Please design the block in which a robot's bend and turn axes cross. All sizes run from that crossing.

Left: the bend reducer's output face, 19 mm out, 58 mm across, twelve M4 on a 32 mm circle. Peak 74 N m. The screws can only go in from the right.

Right: a shaft cartridge, 40 mm in diameter, reaches in to 21 mm, with an O-ring in its own groove. Its flange seats 35 mm out, with six M4 on 49 mm.

Front: the turn reducer, 79 mm across, seats 70 mm out with a 48 mm spigot and eight M3 on 71 mm. Behind it a 30 mm shaft holder reaches in to 21 mm, its flange seated 59 mm out, with four M3 on 39 mm.

Mitre gears mesh in grease at the centre. The block bends ±115° in a fork 84 mm wide. A boss of 52 mm radius stands in to 24 mm on the left, and the fork's root is 56 mm behind. The flange carries 10 kg. Overspray; 300 a year.

The block rides at the end of the arm, so it is aluminium: A356, sand-cast and parted through both axes, then machined from five sides.

Its main form is an 80 mm cylinder along the turn axis, which leaves 2 mm to each side of the fork. Near the bend axis it is cut back to 22 mm on the left, clear of the boss. If the cast cut followed a 52 mm radius about the bend axis, the metal in front of it would overhang by 10 mm above and below the parting, and the pattern couldn't leave the sand. So the cut's front wall is cast straight, 41 mm out at the parting and with 2% draft; the mill then takes 2 to 13 mm off it, to a 54 mm radius. The back ends at 42 mm in the middle and 39 mm at the rim, with a 9 mm round, so its corner swings at about 53 mm inside the 56 mm available.

One 40 mm bore from the right takes the cartridge and also gives the way to the bend reducer's screws. Their 7 mm heads on the 32 mm circle need 39 mm. They clamp a web only 3 mm thick, so a steel ring belongs under them.

The 30 mm bore from the front opens fully into the cross bore, which makes one grease room. An O-ring groove on the left, an O-ring step at the front, the cartridge's own O-ring on the right and a plugged port on top close it.

The part in CadQuery (millimetres):

```python
"""Wrist body."""

import math
import cadquery as cq

STOCK = 3  # on cast faces that are machined
LEAD = 0.5  # lead-in chamfer of seats and spigots
GROOVE_W = 1.6
GROOVE_H = 2.65
PITCH = {3: 0.5, 4: 0.7}  # ISO 261
CLEARANCE = {4: 4.5}

WAVE_20_OUT, WAVE_20_FACE_RING = 58, 48
WAVE_17_SPIGOT = 48
WAVE_PILOT = 3
WRIST_R, WRIST_BACK, WRIST_Y = 40, 39, -70
WRIST_X, WRIST_CLEAR_R = (-22, 35), 54
WRIST_BORE, WRIST_FLOOR, ADAPTER_D, ADAPTER_RIM = 40, -16, 30, 59
WRIST_GROOVE = (WAVE_20_FACE_RING - 1, WAVE_20_FACE_RING + 4.5)


def turned(points, axis):
    """A profile in the XY plane revolved about an axis through the origin."""
    return cq.Workplane("XY").polyline(points).close().revolve(360, (0, 0, 0), axis)


def blind_holes(places, d, depth, drill, reach, point=140):
    """The metal that blind holes take away. The drill's full width goes as deep as reach."""
    profile = [
        (0, 0.2),
        (d / 2, 0.2),
        (d / 2, -depth),
        (drill / 2, -depth),
        (drill / 2, -reach),
        (0, -reach - drill / 2 / math.tan(math.radians(point / 2))),
    ]
    tool = (
        cq.Workplane("XZ")
        .polyline(list(dict.fromkeys(profile)))
        .close()
        .revolve(360, (0, 0, 0), (0, 1, 0))
        .val()
    )
    return places.eachpoint(lambda loc: tool.moved(loc), True)


def tapped(places, m, depth):
    drill = round(m - PITCH[m] + 0.01, 1)
    return blind_holes(places, m, depth, drill, depth + 1.7 * PITCH[m])


def zero_hole(plane):
    """Each axis has two, one on each link. They lie parallel, and take a gauge with two pins, only at the axis's zero"""
    return blind_holes(plane.pushPoints([(0, 0)]), 4, 4, 3.8, 4, point=118)


barrel = turned(
    [(0, WRIST_BACK + 3), (WRIST_R, WRIST_BACK), (WRIST_R, WRIST_Y), (0, WRIST_Y)],
    (0, 1, 0),
)
barrel = barrel.edges(cq.selectors.NearestToPointSelector((0, WRIST_BACK, 0))).fillet(9)

hub = turned(
    [
        (WRIST_X[0] - STOCK, 0),
        (WRIST_X[0] - STOCK, 48),
        (-8, 47),
        (-4, 34),
        (WRIST_X[1] + STOCK, 34),
        (WRIST_X[1] + STOCK, 0),
    ],
    (1, 0, 0),
)
hub = hub.edges(cq.selectors.NearestToPointSelector((-8, 0, 0))).fillet(6)

left_face = cq.Workplane("YZ", origin=(WRIST_X[0], 0, 0))
right_face = cq.Workplane("YZ", origin=(WRIST_X[1], 0, 0))

body = (
    barrel.union(hub)
    .cut(left_face.circle(WRIST_CLEAR_R).extrude(-30))
    .cut(right_face.circle(WRIST_CLEAR_R).extrude(30))
)

left_seat = turned(
    [
        (WRIST_X[0], 0),
        (WRIST_X[0], WAVE_20_OUT / 2 + LEAD),
        (WRIST_X[0] + LEAD, WAVE_20_OUT / 2),
        (WRIST_X[0] + WAVE_PILOT, WAVE_20_OUT / 2),
        (WRIST_X[0] + WAVE_PILOT, 0),
    ],
    (1, 0, 0),
)
right_seat = turned(
    [
        (WRIST_X[1], 0),
        (WRIST_X[1], WRIST_BORE / 2 + LEAD),
        (WRIST_X[1] - LEAD, WRIST_BORE / 2),
        (WRIST_FLOOR, WRIST_BORE / 2),
        (WRIST_FLOOR, 0),
    ],
    (1, 0, 0),
)
# the adapter's bore opens fully into the cross bore
front_seat = turned(
    [
        (0, WRIST_Y),
        (WAVE_17_SPIGOT / 2 + GROOVE_W + LEAD, WRIST_Y),
        (WAVE_17_SPIGOT / 2 + GROOVE_W, WRIST_Y + LEAD),
        (WAVE_17_SPIGOT / 2 + GROOVE_W, WRIST_Y + GROOVE_H),
        (WAVE_17_SPIGOT / 2, WRIST_Y + GROOVE_H),
        (WAVE_17_SPIGOT / 2, -ADAPTER_RIM),
        (ADAPTER_D / 2 + LEAD, -ADAPTER_RIM),
        (ADAPTER_D / 2, -ADAPTER_RIM + LEAD),
        (ADAPTER_D / 2, WRIST_Y + 58),
        (0, WRIST_Y + 58),
    ],
    (0, 1, 0),
)
body = body.cut(left_seat).cut(right_seat).cut(front_seat)

# screw holes
body = body.cut(left_face.polarArray(16, 15, 360, 12).circle(CLEARANCE[4] / 2).extrude(10))
body = body.cut(tapped(right_face.polarArray(24.5, 0, 360, 6), 4, 10))
body = body.cut(tapped(cq.Workplane("XZ", origin=(0, WRIST_Y, 0)).polarArray(35.5, 0, 360, 8), 3, 8))
body = body.cut(tapped(cq.Workplane("XZ", origin=(0, -ADAPTER_RIM, 0)).polarArray(19.5, 45, 360, 4), 3, 7))

# grease port, M10 x 1, for plugs to DIN 908
port = cq.Workplane("XY", origin=(0, -4, WRIST_R - 2.5))
body = body.cut(port.circle(16 / 2).extrude(11)).cut(port.circle(10 / 2).extrude(-20))

# bend axis, turn axis
body = body.cut(zero_hole(cq.Workplane("XY", origin=(-15, 0, 47.5))))
body = body.cut(zero_hole(cq.Workplane(cq.Plane((0, -49, -WRIST_R), (-1, 0, 0), (0, 0, -1)))))

groove = (
    cq.Workplane("YZ", origin=(WRIST_X[0] + WAVE_PILOT, 0, 0))
    .circle(WRIST_GROOVE[1] / 2)
    .circle(WRIST_GROOVE[0] / 2)
    .extrude(GROOVE_W)
)
result = body.cut(groove)
```
